A rubber leaf, 164 mm wide and 2 mm thick, closes the inlet of a pool robot's filter basket. It needs a firm edge to bend about, and that is this part's job.

- Three plastic pegs, 5.4 mm across, stand 70 mm apart along the fixing line and end 0.4 mm below the leaf's top. Each takes a 2.9 mm screw with a 5.5 mm head.
- The part must land on the pegs, so that they limit the squeeze.
- The inlet's near wall lies under the leaf, 2.0 to 4.2 mm from the fixing line, and the leaf should be pinched against it.
- Passing water lifts the leaf with about 3 N in all.
- It sits in chlorinated or salt water, and owners' fingers come near it.
- 20,000 a year.

Screw heads alone would hold the leaf at three spots and let it lift between them. A flat strip, as long as the leaf, carries their pull along the whole edge.

Width follows from the wall to be pinched: it ends 4.2 mm from the fixing line, so the strip reaches 4.5 mm and is 9 mm wide. The leaf then bends just inside the opening. Holes of 3.4 mm are smaller than the 5.4 mm pegs, so the strip lands on them and can't crush the rubber.

The water's 3 N is only a few MPa over 70 mm spans. The strip is 1.21 mm thick. It does bow a little from the rubber's own push, so the pinch is lighter midway between screws.

Salt water asks for 316. One press stroke punches and blanks it, with 2 mm corner radii for fingers and the burr kept away from the leaf. That turns the burr up towards those fingers, so the strips are then tumbled until no edge is sharp.

CAD program (CadQuery, mm):

```python
"""Intake strip."""

import cadquery as cq

SMALL_HOLE = 3.4  # passes a 2.9 mm screw
FLAP_STRIP_T = 1.21
FLAP_STRIP_W = 9
FLAP_SCREW_PITCH = 70


def flap_strip(width, pitch, count):
    return (
        cq.Workplane("XY")
        .box(width, FLAP_STRIP_W, FLAP_STRIP_T, centered=(True, True, False))
        .edges("|Z")
        .fillet(2)
        .pushPoints([(pitch * (k - (count - 1) / 2), 0) for k in range(count)])
        .circle(SMALL_HOLE / 2)
        .cutThruAll()
    )


INTAKE_FLAP = (164, FLAP_SCREW_PITCH, 3)

result = flap_strip(*INTAKE_FLAP)
```
